An engine pump's sheet steel fuel tank, 0.8 mm thick, needs something to carry it on the engine's lugs. Two of these do it, side by side, 72 mm apart. Depths are from the tank's seam.
- The tank is 206 mm wide at the seam. Its walls drop 45 mm, leaning in 10 degrees. Slopes at 62 degrees from vertical then drop 18 mm to a flat floor. Inside edge radii are 14 mm at the wall's foot and 20 mm at the floor.
- The lugs face the tank squarely, 7 mm off its skin: one 24 mm down the left slope, one 15 mm down the right wall.
- M6 screws come through the lugs from outside. The tank's inside can't be reached and mustn't be pierced.
- 100 N at each screw, shaken at 60 Hz.
- Weather and spilt petrol; 40,000 a year.

A screw can't pull on 0.8 mm sheet for long at 60 Hz, so its load must be spread. The strap is 2 mm steel strip, which in bending is about six times as strong as the tank's sheet, (2 / 0.8)². It is spot welded along the belly while the tank's lower half is still open, and painted with the tank.

The 7 mm to the lugs settles the build: a bought weld nut 5 mm tall, plus the strap's 2 mm. The 28 mm width leaves 7.5 mm either side of the 13 mm nut.

A progressive die pierces two 6.6 mm holes, makes three bends that follow the belly, and cuts the piece off. On the left the strap ends on the slope, 10 mm below its top edge. On the right it climbs the wall to 5 mm below the seam. The two screws pull in different directions, so the tank is held both down and sideways.

The part in FreeCAD (millimetres):

```python
"""Tank strap. Spot welded under the tank; it carries the nuts and spreads their load. Drawn upside down: z is the depth below the tank's seam"""

import FreeCAD as App
import Part
from FreeCAD import Vector
from math import cos, radians, sin, tan

M6_CLEAR = 6.6
SHELL_T = 0.8
TANK_PLAN = (206, 204, 50)
TANK_BOTTOM = ((45, 10, 14), (18, 62, 20))
STRAP_W = 28
STRAP_T = 2
STRAP_ENDS = (10, 5)
STRAP_NUTS = (24, 15)


def lean(length, angle):
    return abs(length) * tan(radians(angle))


(WALL_RISE, WALL_SLOPE, WALL_BEND), (FLOOR_RISE, FLOOR_SLOPE, FLOOR_BEND) = TANK_BOTTOM
KNUCKLE_X = TANK_PLAN[0] / 2 - lean(WALL_RISE, WALL_SLOPE)
WALL, FLOOR = radians(WALL_SLOPE), radians(FLOOR_SLOPE)
# origin, direction down the face, outward normal
LEFT_SLOPE = (Vector(-KNUCKLE_X, 0, WALL_RISE), Vector(sin(FLOOR), 0, cos(FLOOR)), Vector(-cos(FLOOR), 0, sin(FLOOR)))
RIGHT_WALL = (Vector(TANK_PLAN[0] / 2, 0, 0), Vector(-sin(WALL), 0, cos(WALL)), Vector(cos(WALL), 0, sin(WALL)))


def face_point(face, down, out):
    origin, along, normal = face
    return origin + along * down + normal * out


def strap_line(out):
    """The tank's belly, from one end of a strap to the other, moved out from its inside, with sharp corners."""
    start, end = (face_point(face, down, out) for face, down in zip((LEFT_SLOPE, RIGHT_WALL), STRAP_ENDS))
    floor = KNUCKLE_X - lean(FLOOR_RISE, FLOOR_SLOPE) + lean(out, (90 - FLOOR_SLOPE) / 2)
    depth = WALL_RISE + FLOOR_RISE + out
    miter, middle = out / cos((FLOOR - WALL) / 2), (FLOOR + WALL) / 2
    knuckle = (KNUCKLE_X + miter * cos(middle), WALL_RISE + miter * sin(middle))
    return [(start.x, start.z), (-floor, depth), (floor, depth), knuckle, (end.x, end.z)]


inside, outside = strap_line(SHELL_T), strap_line(SHELL_T + STRAP_T)
points = [Vector(x, -STRAP_W / 2, z) for x, z in inside + outside[::-1]]
strap = Part.Face(Part.makePolygon(points + points[:1])).extrude(Vector(0, STRAP_W, 0))

# the bends share their centres through the thickness
for line, out in ((inside, SHELL_T), (outside, SHELL_T + STRAP_T)):
    for (x, z), bend in zip(line[1:-1], (FLOOR_BEND, FLOOR_BEND, WALL_BEND)):
        corner = Vector(x, 0, z)
        edge = min(strap.Edges, key=lambda e: e.CenterOfMass.distanceToPoint(corner))
        strap = strap.makeFillet(bend + out, [edge])

for face, down in zip((LEFT_SLOPE, RIGHT_WALL), STRAP_NUTS):
    strap = strap.cut(Part.makeCylinder(M6_CLEAR / 2, STRAP_T, face_point(face, down, SHELL_T), face[2]))

result = strap
Part.show(result)
```
